On each side of a delivery robot, the two halves of its plastic skirt meet over the wheel, where the base has no plate to fix them to. This part gives that seam a hold. It hangs from the underside of a steel plate, by M4 screws that come down 172 and 211 mm from the robot's centre. Facing outward at 226 mm, it offers a seat to two 11.8 mm sleeves, whose M4 screws enter 69 and 137 mm below the plate and reach in to 219 mm. Behind it the turning wheel hub reaches out to 215.5 mm, so nothing can be held there during assembly. Two other M4 screws poke 1 mm through the plate at 195 mm, 6 mm either side of the middle. A hand may lean on the seam with 30 N. 4,000 a year.

The wheel leaves only a thin upright space, so this is a strip of 3.04 mm galvanised steel, 30 mm wide, laser-cut and bent once. The foot is 63 mm long and lies under the plate; the leg hangs 147 mm.

A 30 N push midway between the sleeves acts 103 mm below the plate. It gives 3.1 N m, or about 67 MPa at the bend, and moves the leg some 1 mm there and 1.5 at the lower sleeve, as the foot bends too, up to its outer screw. At the lower sleeve the same push gives 4.1 N m, about 90 MPa and 2.3 mm. A knock of over 110 N midway, or 84 N at the lower sleeve, would bend it, but the lower screw's tip meets the hub well before that. A strip 2.28 mm thick and 24 mm wide is too limp: 30 N at the lower sleeve would move it over 6 mm, and the tip, 3.5 mm from the turning hub, would scrape on it. The thicker leg does no harm: the screw's tip is what comes nearest to the hub, and it stays where it is.

All four fixings are M4 self-clinching nuts in 5.4 mm holes, since no spanner fits behind. The nuts stand 2 mm proud, which leaves 5.5 mm to the hub. The lower screw's tip is only 3.5 mm from it, and 30 N at the lower sleeve leaves 1.2 mm of that. A knock of over 45 N there would still touch, so this is to be tested. Two 5.5 mm holes in the foot clear the foreign screw tips, so that the foot lies flat.

CAD program (build123d, mm):

```python
"""Hanger, drawn upside down: the plate's underside is z = 0 and the leg rises from it. x runs inward from the leg's outer face."""

from build123d import *

SIDES = (1, -1)  # both ways from a middle
CLEAR = {3: 3.4, 4: 4.5, 5: 5.5, 6: 6.6, 8: 9}  # ISO 273 medium
CLINCH_HOLE = {3: 4.2, 4: 5.4, 5: 6.4}
THIN = 1.52
SHEET = 2.28
HEAVY = 3.42
HANGER_T, HANGER_W = 3.04, 30  # stiff enough to keep the lower screw's tip off the hub under a 30 N lean
BEND_R = {THIN: 2, SHEET: 3, HANGER_T: 4, HEAVY: 4}
SLOT_SCREW_X, SLOT_SCREW_Y = 195, -21
LINK_Z = 125
LINK_PITCH = 68
HANGER_X = 226
BASE_TOP = 85
POST_L = 143
TOP_Z = BASE_TOP + POST_L

BRACKET_HOLES = (15, 27)
HANGER_HOLES = (172, 211)
LEFT = (1, 0, 0)


def rod(start, way, d, length):
    return Solid.make_cylinder(d / 2, length, Plane(start, z_dir=way))


def holes(d, points):
    with BuildSketch() as pattern:
        with Locations(*points):
            Circle(d / 2)
    return pattern.sketch


def folded(line, t, width):
    """Sheet that is bent along a middle line in the XZ plane, its width along y."""
    with BuildPart() as sheet:
        with BuildSketch(Plane.XZ):
            with BuildLine():
                FilletPolyline(*line, radius=BEND_R[t] + t / 2)
            trace(line_width=t)
        extrude(amount=width / 2, both=True)
    return sheet.part


def angle_line(foot, height, t):
    """An angle whose outer corner is the origin; the foot lies along +x."""
    return [(t / 2, height), (t / 2, t / 2), (foot, t / 2)]


HANGER_LINE = angle_line(HANGER_X - HANGER_HOLES[0] + 9, TOP_Z - LINK_Z + LINK_PITCH / 2 + 10, HANGER_T)

with BuildPart() as hanger:
    add(folded(HANGER_LINE, HANGER_T, HANGER_W))
    extrude(holes(CLINCH_HOLE[4], [(HANGER_X - x, 0) for x in HANGER_HOLES]), HANGER_T, mode=Mode.SUBTRACT)
    extrude(holes(CLEAR[5], [(HANGER_X - SLOT_SCREW_X, SLOT_SCREW_Y + y) for y in BRACKET_HOLES]), HANGER_T, mode=Mode.SUBTRACT)  # room for the tips of the two other screws in the plate
    add([rod((0, 0, TOP_Z - LINK_Z + s * LINK_PITCH / 2), LEFT, CLINCH_HOLE[4], HANGER_T) for s in SIDES], mode=Mode.SUBTRACT)

result = hanger.part
```
